Please design the plate by which an 8.7 kg centrifugal fan hangs under a steel deck in an air shower cabinet.

Datum: x from the wheel's axis, y forward from the inside of the casing's back sheet. The casing is welded 5052 aluminium. Its two 4 mm side sheets lie at y -4 to 0 and 68 to 72, and their top edges run from x -183 to 223. The outlet is x 95 to 215, y 0 to 68. A sponge ring reaching 10 mm beyond it seals to the deck.

Four rubber mounts are bolted up into the deck at x -200 and 240, y 10 and 58. Each has a neck 13 in diameter and 5 long between two 20 mm shoulders; a steel sleeve keeps it from folding. The fan must not be able to slip off them once they are bolted.

A fixed sheet edge, 2.4 thick, stands at x 60 and ends at y -13. The fan shakes, and mustn't touch it. Free length is x -300 to 400. We need 800 a year.

The plate joins a welded aluminium casing to four rubber mounts, so I laser cut it from the same 5052-H32. It is 470 x 92 mm and 5 mm thick, which fills the mounts' necks.

Their 20 mm shoulders won't pass a 13 mm hole. Each hole therefore opens to the plate's end through a 12 mm throat, and the neck is pushed in sideways. The two pairs of slots open to opposite ends: a shift that would free one pair drives the other deeper in.

Strength is no issue. The nearer pair carries about 45 N, 17 mm outside the casing: 45 x 17 / (92 x 5² / 6) is about 2 MPa.

The outlet is cut at 120 x 68 mm, and the rim of 12 mm in front and behind gives the sponge its seat. At the back that rim would end 1 mm from the fixed edge. A notch 14 mm wide and 8 mm deep restores 9 mm there.

The part in CadQuery (millimetres):

```python
"""Fan flange. x from the wheel's axis, y backward from the inside of the casing's back sheet (the brief's y with its sign reversed), z up. The mounts' slots open to opposite ends, so the fan can't leave them once they are bolted."""

import cadquery as cq

SEAM = 11
SEAM_SLOT = (SEAM + 1, 7)  # the second is half the width of the notch at the fixed sheet edge; the first is not used here
FAN_Y = 60
SCROLL_W = 68
SCROLL_T = 4  # of its sides: the motor rocks on the back at over 80 Hz, and turns at 46
SCROLL = (215, 195, 175, 158)  # from the axis to the wrap: outlet side, bottom, far side, top
OUTLET = (95, SCROLL[0])
FAN_FLANGE, FAN_FLANGE_RIM, FAN_FLANGE_T = (-215, 255), 12, 5
FAN_BOLT_X = (-200, 240)
FAN_BOLT_PITCH = 48
FAN_BOLTS = [(x, (SCROLL_W + s * FAN_BOLT_PITCH) / 2) for x in FAN_BOLT_X for s in (-1, 1)]
MOUNT_NECK = 13
MOUNT_THROAT = 12  # of the slot that its neck is pushed through


def block(xs, ys, zs):
    """A box from three ranges."""
    ranges = [sorted(r) for r in (xs, ys, zs)]
    size = [high - low for low, high in ranges]
    return cq.Workplane("XY").box(*size, centered=False).translate(tuple(low for low, high in ranges))


zs = (0, FAN_FLANGE_T)
part = (
    block(FAN_FLANGE, (-SCROLL_W - FAN_FLANGE_RIM, FAN_FLANGE_RIM), zs)
    .edges("|Z")
    .fillet(5)
    .cut(block(OUTLET, (-SCROLL_W, 0), zs))
    .cut(block((FAN_Y - SEAM_SLOT[1], FAN_Y + SEAM_SLOT[1]), (SCROLL_T, FAN_FLANGE_RIM), zs))
)
for x, z in FAN_BOLTS:
    mouth = FAN_FLANGE[x > 0]
    corners = cq.selectors.BoxSelector(
        (mouth - 1, -z - MOUNT_THROAT, -1), (mouth + 1, -z + MOUNT_THROAT, FAN_FLANGE_T + 1)
    )
    part = (
        part.cut(block((x, mouth), (-z - MOUNT_THROAT / 2, -z + MOUNT_THROAT / 2), zs))
        .edges("|Z")
        .edges(corners)
        .fillet(3)
    )

necks = (
    cq.Workplane("XY")
    .pushPoints([(x, -z) for x, z in FAN_BOLTS])
    .circle(MOUNT_NECK / 2)
    .extrude(FAN_FLANGE_T)
)

result = part.cut(necks)
```
